Design the upper platform of a micro quadcopter, which ties three posts together and carries two upright camera plates. From the frame's centre, with the nose at −x, the posts take M2 screws at (−18, 0), (0, −18) and (0, 18) mm. The camera plates are 1.5 mm laminate with inner faces at y = ±9 mm, drawn together by screws; each has a slot centred on x = 0, 6.1 mm long and 0.06 mm lower than its own sheet's thickness, which must grip this part. Propeller discs of 55 mm, centred at ±30.05 mm in x and y, turn level with its underside, and camera leads drop through it ahead of the slots. A bump puts 99 N mm on the two slots together, and 3,000 are made a year.

The slots are sized from the camera plates' sheet, so I rout this part from that same 1.5 mm sheet of woven 3K carbon and epoxy, and the grip then follows its thickness.

Two side arms, 6 mm wide and 41.5 mm over their tips, pass through the slots with 0.1 mm of end play and reach out to the side posts. A 0.3 mm chamfer at 30 degrees on each tip starts the press fit. The shoulders stand at 9.05 mm, so the screws nip the plates against them. Reliefs of 1 mm radius at the arms' roots let the plates seat flat.

The nose narrows at 30 degrees towards its post, and the flanks clear the propellers by 1.5 mm. A triangular window, 11.4 mm wide before its corners are rounded, passes the leads. Behind the arms, two 3.2 mm prongs give the plates a second shoulder, and the material between them is cut away.

CAD program (build123d, mm):

```python
"""Deck."""

import math
from build123d import *

SHEET = 1.5
WINDOW_R = 1.2  # corners of all windows
LEAD_IN = 0.3  # depth of the chamfer at the arms' tips
SCREW_HOLE = 2.2
STANDOFF_LENGTH = 18
EAR_AT = 18  # from the frame's centre to each post
DECK_NOSE_R, DECK_TAPER, SHOULDER_R = 3, 30, 2  # the flanks pass 55 mm propellers at 1.5
DECK_ARM_W, DECK_SPAN, DECK_ARM_R = 6, 41.5, 2.2
ARM_RAMP = 30  # degrees of the chamfer that leads each arm into its slot
DECK_WINDOW_FROM, DECK_WINDOW_TO, DECK_WINDOW_W = -16.2, -6, 11.4
DECK_TAIL, PRONG_W, PRONG_R = 7, 3.2, 0.5
NOTCH_AT, NOTCH_R = 3, 1.2  # floor of the notch between the tail prongs
SHOULDER_NIP = 0.05  # a side, so that the camera plates still seat on the shoulders if the standoffs between them are 0.1 too long
RELIEF_R = 1  # at the roots of the arms, so that the camera plates seat on the shoulders
CAGE_Y = STANDOFF_LENGTH / 2
POSTS = [(-EAR_AT, 0), (0, -EAR_AT), (0, EAR_AT)]  # none at the tail
ARM_RAMP_LENGTH = LEAD_IN / math.tan(math.radians(ARM_RAMP))


def rounded_polygon(corners):
    """A polygon through corners (x, y, radius)."""
    with BuildSketch() as polygon:
        Polygon(*[(x, y) for x, y, _ in corners], align=None)
        for x, y, radius in corners:
            if radius:
                fillet(polygon.vertices().sort_by_distance((x, y, 0))[0], radius)
    return polygon.sketch


def ear_apex(radius, taper):
    """How far from the frame's centre the nose's flanks would meet, if its round end is centred on the post hole."""
    return EAR_AT + radius / math.sin(math.radians(taper))


def window(apex, edge, width=None):
    """A triangular window along +x, right-angled unless it has a width."""
    half = width / 2 if width else edge - apex
    return rounded_polygon([(apex, 0, WINDOW_R), (edge, -half, WINDOW_R), (edge, half, WINDOW_R)])


shoulder, arm, tip = CAGE_Y + SHOULDER_NIP, DECK_ARM_W / 2, DECK_SPAN / 2
apex = -ear_apex(DECK_NOSE_R, DECK_TAPER)
widest = apex + shoulder / math.tan(math.radians(DECK_TAPER))
notch = shoulder - PRONG_W
right = [(widest, shoulder, SHOULDER_R), (-arm, shoulder, 0), (-arm, tip, DECK_ARM_R), (arm, tip, DECK_ARM_R),
         (arm, shoulder, 0), (DECK_TAIL, shoulder, PRONG_R), (DECK_TAIL, notch, PRONG_R), (NOTCH_AT, notch, NOTCH_R)]
left = [(x, -y, radius) for x, y, radius in right]
outline = rounded_polygon([(apex, 0, DECK_NOSE_R), *left, *reversed(right)])
opening = window(DECK_WINDOW_FROM, DECK_WINDOW_TO, DECK_WINDOW_W)
with BuildPart() as deck:
    extrude(outline, amount=SHEET)
    extrude(opening, amount=SHEET, mode=Mode.SUBTRACT)
    with GridLocations(DECK_ARM_W + 2 * RELIEF_R, 2 * shoulder, 2, 2):
        Hole(RELIEF_R)
    with Locations(*POSTS):
        Hole(SCREW_HOLE / 2)
    # Lead-in across each arm's tip
    with BuildSketch(Plane.YZ):
        Polygon((tip - ARM_RAMP_LENGTH, SHEET), (tip, SHEET - LEAD_IN), (tip, SHEET), align=None)
        mirror(about=Plane.YZ)
    extrude(amount=arm, both=True, mode=Mode.SUBTRACT)

result = deck.part
```
